Behind a robot's gripper, a rotary actuator 70 mm in diameter and 66 mm long needs an enclosure that keeps out rain and grit and braces the front end plate against the rear one. The two end plates face each other 155 mm apart, each with a 73.9 mm square spigot 10 mm long; the front one carries a bearing that can push sideways with 700 N under a 30 kg load. Near its rear end the enclosure passes through a slot 88 mm wide, and a 6 mm lead enters from the mounting side, 42 mm from the rear plate; 25 are needed a year.

Square aluminium tube of 80 mm with a 3 mm wall already has the right shape. Its 74 mm inside fits the spigots with 0.1 mm to spare and clears the actuator by 2 mm a side. The fit holds only at the nominal size: stock tube can be several tenths of a millimetre off inside. So the tube is measured first, and the end plates' designer is asked to have their spigots milled 0.1 mm under its bore, in place of the fixed 73.9 mm. The outside leaves 4 mm on each side in the slot. So the part is a 155 mm length sawn from stock, then drilled.

Strength isn't the issue. Even if the tube took the whole side load as a cantilever, 700 N x 155 mm = 109 N m on a section modulus of 22,900 mm³ is only 5 MPa.

Two holes near each end, 5.5 mm from the edge, take M4 screws into the spigots. They lie on the sides, and the slot's walls cover the rear two. So the lead is freed and the gripper unbolted and lifted out of the slot first; with the screws out and the front plate away, the tube then slides off over the actuator. The lead enters by a 20 mm hole, sized for a standard rubber grommet in 3 mm wall. An open grommet with a 15 mm bore would leave 4.5 mm all round the lead and let rain in. So a blind one is used, its membrane pierced 5 mm wide to close on the 6 mm lead. Its inner lip is 1.5 mm thick, which clears the actuator by 0.5 mm. Each side also has two M4 accessory threads, right through the wall. Against rain, screws blank them while they are unused, and flange sealant closes the joints with the end plates.

The part in CadQuery (millimetres):

```python
"""Gripper housing. z runs forward along the tube, with the rear plate's face at z = 353; the mounting side is at -x."""

import cadquery as cq

CLEAR = {3: 3.4, 4: 4.5, 5: 5.5, 6: 6.6, 8: 9, 10: 11, 12: 13.5}
HOUSING_SIDE_SCREWS = (435, 472)
GROMMET_D = 20  # for a blind grommet, pierced to close on the lead
GRIPPER_TUBE = (80, 3, 5)
GRIPPER_SPAN = (353, 508)
GRIPPER_LEAD = 395


def pad(length, width, height, radius, z=0):
    """Block with round corners, standing on z."""
    return (
        cq.Workplane("XY", origin=(0, 0, z))
        .rect(length, width)
        .extrude(height)
        .edges("|Z")
        .fillet(radius)
    )


(side, wall, radius), (start, end) = GRIPPER_TUBE, GRIPPER_SPAN
bore = side - 2 * wall
tube = pad(side, side, end - start, radius, start).cut(
    pad(bore, bore, end - start, radius - wall, start)
)

side_plane = cq.Workplane("XZ", origin=(0, -side / 2, 0))
tube = (
    tube.copyWorkplane(side_plane)
    .pushPoints([(28, z) for z in (start + 5.5, end - 5.5)])
    .hole(CLEAR[4])
    .copyWorkplane(side_plane)
    .pushPoints([(28, z) for z in HOUSING_SIDE_SCREWS])
    .hole(4)
    .copyWorkplane(cq.Workplane("ZY", origin=(-side / 2, 0, GRIPPER_LEAD)))
    .hole(GROMMET_D, wall)
)

result = tube
```
